- Function: keeps gear grease out of the roller bearing beside it, inside a closed gear unit.
- Datum: front face of a fixed steel rim, positive forward. The rim is solid outside 64 mm diameter; inside that is a thin diaphragm that flexes and must not be touched.
- A fixed outer ring sits on the same rim. Its recess is 68.5 mm in diameter and 1.4 mm deep; past the recess its bore is 63 mm.
- A turning ring, 62 mm outside and 46 mm inside, has its ground back face 1.7 mm forward.
- Speed: 143 rpm at most. No pressure difference.
- Medium: grease on both sides.
- No room for a separate fastener.
- Yearly need: 1,500.

The recess already offers a clamp, so the seal is one piece of NBR with no metal case. Its land, 64.5 to 68.1 mm across, rests on the solid part of the rim. It is 1.75 mm thick in a 1.4 mm recess, so closing the joint squeezes it by 0.35 mm and holds it.

From the land a web 0.85 mm thick reaches inward. Its back stands 0.9 mm off the rim side when free, and about 0.55 mm when clamped. The turning ring then pushes the lip back by 0.3 mm, which leaves about 0.25 mm there. So near its edge the diaphragm moves only a few hundredths of a millimetre, so it can flex. The lip rises from the web to a narrow edge at 60.2 to 60.8 mm and presses 0.3 mm into the turning ring's face. The rubbing speed there is only π x 0.0605 x 143 / 60 = 0.45 m/s, which suits NBR without a spring.

It is compression moulded. The mould parts at the back edge of the lip, which keeps flash off the sealing edge.

The part in build123d (millimetres):

```python
"""Inner seal. The fixed rim squeezes its land into the outer ring's recess; its lip runs on the ground back of the turning ring.

Drawn free, with z = 0 on the back of the land and +z forward; clamping brings the web and lip 0.35 nearer to the rim."""

from build123d import *

EDGE = 0.2  # room round the land in its recess, and the taper of the land's inner side on diameter
LEAD = 0.3  # width of the lip's edge
INNER_D = 62
INNER_Z = 1.7
LIP_GRIP = 0.3
INNER_SEAL_D, INNER_SEAL_DEPTH, INNER_SEAL_T = 68.5, 1.4, 1.75
INNER_SEAL_LAND_D, INNER_LIP_D, INNER_LIP_T = 64.5, 60.2, 0.85


def turned(*corners):
    """Half the section of a turned piece. A corner is (diameter, z) or (diameter, z, chamfer); a negative chamfer is a radius."""
    with BuildSketch(Plane.XZ) as section:
        Polygon(*[(d / 2, z) for d, z, *_ in corners], align=None)
        for d, z, size in [c for c in corners if len(c) == 3]:
            corner = section.vertices().sort_by_distance((d / 2, z, 0))[0]
            chamfer(corner, size) if size > 0 else fillet(corner, -size)
    return section.sketch


back = INNER_SEAL_T - INNER_LIP_T
tip = INNER_SEAL_T - INNER_SEAL_DEPTH + INNER_Z + LIP_GRIP
with BuildPart() as seal:
    revolve(turned(
        (INNER_SEAL_LAND_D, 0), (INNER_SEAL_D - 2 * EDGE, 0), (INNER_SEAL_D - 2 * EDGE, INNER_SEAL_T), (INNER_D, INNER_SEAL_T),
        (INNER_LIP_D + 2 * LEAD, tip), (INNER_LIP_D, tip), (INNER_LIP_D, back), (INNER_SEAL_LAND_D - EDGE, back)), Axis.Z)

result = seal.part
```
